A driverless hospital bed has a floor sensor near each corner that must spot a stair edge in time. This part holds one sensor under a chassis rail.

- The rail is a steel tube 40 mm wide; its flat underside is 210 mm above the floor. Take the underside as datum.
- The sensor is 44 x 34 x 22 mm and weighs 40 g. Its 44 x 34 face bolts on through two M4 threads on a diagonal, at 15 and 10 mm from the middle.
- Sensor centre: 30 mm below the datum, in the rail's middle plane. The mounting face is therefore 11 mm outside that plane.
- The sensor looks along the bed, tilted 17 degrees down.
- Left and right sensors use opposite diagonals, and one part should serve all four corners.
- Indoor use with wet cleaning. 800 a year.

With only 40 g to hold, stiffness is easy and aim is what counts. A flat plate of 1.5 mm S355, laser cut, does it without a bend: it hangs edge-on from the rail, is welded along its top edge and is powder coated with the chassis.

The tilt is cut into the hole pattern, so nobody sets an angle at assembly. From 180 mm above the floor, 17 degrees down meets the ground 180 / tan 17° = 590 mm ahead.

Four 4.5 mm holes form a 30 x 20 mm rectangle, turned by the same 17 degrees. Each sensor uses one diagonal, so the same plate serves left and right. At 48 x 52 mm the plate leaves at least 4 mm of steel outside every hole.

CAD program (CadQuery, mm):

```python
"""Sensor plate. Hangs under a chassis rail, and aims a drop sensor down along +x; two of its holes serve on each side of the bed."""

import cadquery as cq

PAN = 1.5
UNITS = {  # long, wide, high
    "Servo drive": (140, 76, 40), "Navigation computer": (130, 180, 55), "Converter 24 V": (115, 200, 50), "Converter 12 V": (100, 130, 38),
    "Actuator controller": (120, 80, 40), "Charger": (200, 100, 60), "Contactor": (70, 56, 60), "Deck hub": (120, 110, 32), "Drop sensor": (44, 34, 22),
    "Safety controller": (130, 70, 40), "Side radar": (90, 40, 70), "Nose radar": (90, 40, 70),
}
DROP_SINK = 30
DROP_TILT = 17
DROP_PLATE = (48, 52)
CLEAR = {3: 3.4, 4: 4.5, 5: 5.5, 6: 6.6, 8: 9}
SIDES = -1, 1


def corners_of(length, width):
    return [(i * length / 2, j * width / 2) for i in SIDES for j in SIDES]


def unit_screws(name):
    length, width, _ = UNITS[name]
    return [(side * (length / 2 - 7), side * (width / 2 - 7)) for side in SIDES]


holes = (
    cq.Workplane("XZ", origin=(0, 0, -DROP_SINK))
    .transformed(rotate=(0, 0, -DROP_TILT))
    .pushPoints(corners_of(*(2 * v for v in unit_screws("Drop sensor")[1])))
    .circle(CLEAR[4] / 2)
    .extrude(PAN, both=True)
)

hanger = (
    cq.Workplane("XZ", origin=(0, 0, -DROP_PLATE[1] / 2))
    .rect(*DROP_PLATE)
    .extrude(PAN / 2, both=True)
    .edges("|Y")
    .fillet(1)
    .cut(holes)
)

result = hanger
```
